Each foot of a walking robot needs a sole that grips smooth indoor floors and carries up to 850 N, 200 a year, with one shape for left and right. Measured from the underside of the metal foot plate, below the ankle's axis (X forward), the floor is at Z −6 and the lower edge of the shoe's upper at Z 14; the plate is 8 mm thick and waisted, with a 28 mm radius at the heel about X −50, a 42 mm radius at the toe about X 118, and sides hollowed to 60 mm wide at X 20. The upper's edge runs from X −92 to 182 and is about 98 mm wide at the heel and 120 at the ball of the foot; from X 128 forward a toe bumper on it stands out 0.8 mm more. The upper is glued to the sole and has no other fixing.

The plate carries the weight, and the sole only has to grip, cushion, close the gap to the upper and hold the upper, which is glued on its upper edge. It is moulded in rubber, with the mould parted at its upper edge.

Under the plate lie 6 mm of rubber, all that the floor's level allows. Round the plate the sole rises 14 mm to meet the upper, so the plate sits in a pocket that holds it sideways while the glue holds it down. The pocket follows the plate's waisted outline with 0.1 mm of play. Its walls lean out by 3°, which lets the mould's core out and guides the plate in.

The outside continues the upper's curve; only the upper's toe bumper stands 0.8 mm proud of it. At toe and heel its edge curves up from the floor. The shape is the same on both sides of its middle, so one mould serves both feet.

CAD program (CadQuery, mm):

```python
"""Sole. Z = 0 is the ankle's axis, 44 above the underside of the foot plate."""

import math
import cadquery as cq

ANKLE_HEIGHT = 50
FAR = 600  # beyond any piece


def polar(radius, angle, centre=(0, 0)):
    return centre[0] + radius * math.cos(math.radians(angle)), centre[1] + radius * math.sin(math.radians(angle))


def belt(plane, *wheels):
    """The outline that a belt takes round circles (u, v, radius), anticlockwise. A negative radius is an inside corner."""
    runs = []
    for (u0, v0, r0), (u1, v1, r1) in zip(wheels, wheels[1:] + wheels[:1]):
        out = math.degrees(math.atan2(v1 - v0, u1 - u0) - math.acos((r0 - r1) / math.hypot(u1 - u0, v1 - v0)))
        runs.append((polar(r0, out, (u0, v0)), polar(r1, out, (u1, v1)), out))
    sketch = plane.moveTo(*runs[-1][1])
    for (u, v, r), (_, _, before), (leave, end, after) in zip(wheels, runs[-1:] + runs, runs):
        wrap = (after - before) % 360 if r > 0 else -((before - after) % 360)
        sketch = sketch.threePointArc(polar(r, before + wrap / 2, (u, v)), leave).lineTo(*end)
    return sketch.close()


def section(z, x0, x1, y0, y1, fullness, lean):
    """An outline across Z. Fullness 2 is an ellipse and 6 nearly square; lean raises its front."""
    points, halves = [], ((x1 - x0) / 2, (y1 - y0) / 2)
    for k in range(24):
        way = polar(1, 195 + 15 * k)
        r = sum(abs(w) ** fullness for w in way) ** (-1 / fullness)
        x, y = [low + half * (1 + r * w) for low, half, w in zip((x0, y0), halves, way)]
        points.append(cq.Vector(x, y, z + lean * x))
    return cq.Wire.assembleEdges([cq.Edge.makeSpline(points, periodic=True, parameters=list(range(25)))])


def closing(row, depth):
    """Rows that round an end off over a depth, as a dome."""
    z, x0, x1, y0, y1, *rest = row
    rows = []
    for f in (0.15, 0.35, 0.55, 0.72, 0.86, 0.96, 1):
        dx, dy = (1 - f) * (x1 - x0) / 2, (1 - f) * (y1 - y0) / 2
        rows.append((z + depth * (1 - math.sqrt(1 - f * f)), x0 + dx, x1 - dx, y0 + dy, y1 - dy, *rest))
    return rows


def graded(rows, count):
    """Rows at steps that shorten toward the ends, on curves that pass through the given ones and never overshoot them."""
    steps = [math.hypot(b[0] - a[0], max(abs(v - u) for u, v in zip(a[1:5], b[1:5]))) for a, b in zip(rows, rows[1:])]
    rates = [[(v - u) / h for u, v in zip(a, b)] for a, b, h in zip(rows, rows[1:], steps)]
    slopes = [rates[0], *([2 * p * q / (p + q) if p * q > 0 else 0 for p, q in zip(a, b)] for a, b in zip(rates, rates[1:])), rates[-1]]
    out = []
    for i in range(count):
        f = i / (count - 1)
        s, k = (f - 0.11 * math.sin(2 * math.pi * f)) * sum(steps), 0
        while k < len(steps) - 1 and s > steps[k]:
            s, k = s - steps[k], k + 1
        t, h = s / steps[k], steps[k]
        out.append([(1 - t) ** 2 * ((1 + 2 * t) * a + t * h * p) + t * t * ((3 - 2 * t) * b + (t - 1) * h * q) for a, b, p, q in zip(rows[k], rows[k + 1], slopes[k], slopes[k + 1])])
    return out


def body(rows, bottom, top, sections):
    """A smooth solid along Z through rows (z, back, front, right, left, fullness, lean), from the bottom up, with domed ends of the given depths."""
    rows = closing(rows[0], bottom) + list(rows[1:-1]) + closing(rows[-1], -top)[::-1]
    return cq.Solid.makeLoft([section(*row) for row in graded(rows, sections)])


FOOT_PLATE = (-44, -36)


def foot_outline(plane, grow=0):
    return belt(plane, (-50, 0, 28 + grow), (20, -230, -200 + grow), (118, 0, 42 + grow), (20, 230, -200 + grow))


SOLE_TOP = 20 - ANKLE_HEIGHT
SHOE_ROWS = ((-92, 66, 49, 0.02), (-20, 56, 49, 0), (15, 52, 48, 0), (75, 46, 59, 0), (112, 40, 60, 0), (182, 35, 58, -0.02))  # x, height over the sole, half width, lean
SHOE_SKIN = [(x, SOLE_TOP - high, SOLE_TOP + high, -half, half, 2.8, lean) for x, high, half, lean in SHOE_ROWS]
SHOE_PLANE = cq.Plane(origin=(0, 0, 0), xDir=(0, 0, 1), normal=(1, 0, 0))

shoe = cq.Workplane(obj=body(SHOE_SKIN, 38, 56, 24).moved(cq.Location(SHOE_PLANE)))
layer = (
    cq.Workplane("XY")
    .workplane(offset=-ANKLE_HEIGHT)
    .rect(2 * FAR, 2 * FAR)
    .extrude(SOLE_TOP + ANKLE_HEIGHT)
)
pocket = foot_outline(cq.Workplane("XY").workplane(offset=FOOT_PLATE[0]), 0.1).extrude(SOLE_TOP - FOOT_PLATE[0], taper=-3)

result = shoe.intersect(layer).cut(pocket)
```
